Three motor leads, each 1.5 mm thick, lie side by side on top of a quadcopter's arm and need protection from grass, grit and blade fragments.

Distances are along the arm from the motor's axis. The motor's turning bell reaches 10.3 mm. At about 56 mm begins the edge of a 1.5 mm thick plate that lies on the arm. Between them the arm's top is flat and 10.5 mm wide, but three windows go through it from 12.5 to 52.5 mm, up to 6 mm wide and centred.

There is no load beyond the rotors' wash and light knocks. The piece must come off by hand when an arm is changed. It sits in full sun. Each craft has four arms, so 1,200 a year.

The leads run straight, so one constant section covers them. It is an extruded ASA channel sawn to 42.3 mm. That is about 51 m of channel a year, with a die to pay for but no mould. ASA keeps its strength and colour in sunlight.

The length runs from 11.5 to 53.8 mm: 1.2 mm clear of the bell, about 2 mm short of the plate, and over all three windows.

The channel has no floor, so that it goes on over leads already laid. Alone it would shield them only from above and from the sides: over the windows, 36 of its 42.3 mm, grass and grit could still reach them from below. So a strip of weatherproof PVC tape, 10 mm wide and 0.15 mm thick, closes the windows from under the arm, from 11.5 to 53.8 mm. It has at least 2 mm of metal to stick to along each side of them. The tape must be this thin because the control antenna's wire passes 0.35 mm below the front arms, which leaves 0.2 mm. It goes on before that antenna, and stays on the arm when the cover is peeled off.

The channel is 8.8 mm wide and 3 mm high with 0.9 mm walls. Inside it is 7 mm wide at the foot and 2.1 mm high, enough for three 1.5 mm leads side by side. The feet land outside the 6 mm windows, on solid metal, where adhesive tape holds them and can be peeled. Sloping shoulders with 2 mm radii give grass little to catch on.

The model, in CadQuery:

```python
"""Wire cover. Origin: on the arm's top, in the middle of the end that lies 53.8 from the motor's axis; x runs toward the motor."""

import math
import cadquery as cq

COVER_FROM, COVER_TO = -53.8, -11.5
COVER_W, COVER_TOP, COVER_H, COVER_SKIRT, COVER_WALL, COVER_ROUND = 8.8, 5.4, 3, 1.3, 0.9, 2


def both_sides(half):
    return half + [(-x, y) for x, y in half[::-1] if x]


def rounded_bar(half, radius):
    """A bar along x with its section given in y and z, rounded along all but its bottom edges."""
    return (
        cq.Workplane("YZ")
        .polyline(both_sides(half))
        .close()
        .extrude(COVER_TO - COVER_FROM)
        .edges("|X and (not <Z)")
        .fillet(radius)
    )


# The channel has no floor: tape under the arm closes the arm's windows.
w, top, lean = COVER_W / 2, COVER_TOP / 2, COVER_WALL * math.tan(math.pi / 8)
half = [(w, 0), (w, COVER_SKIRT), (top, COVER_H)]
inside = [(w - COVER_WALL, 0), (w - COVER_WALL, COVER_SKIRT - lean), (top - lean, COVER_H - COVER_WALL)]

cover = rounded_bar(half, COVER_ROUND).cut(rounded_bar(inside, COVER_ROUND - COVER_WALL))

result = cover
```
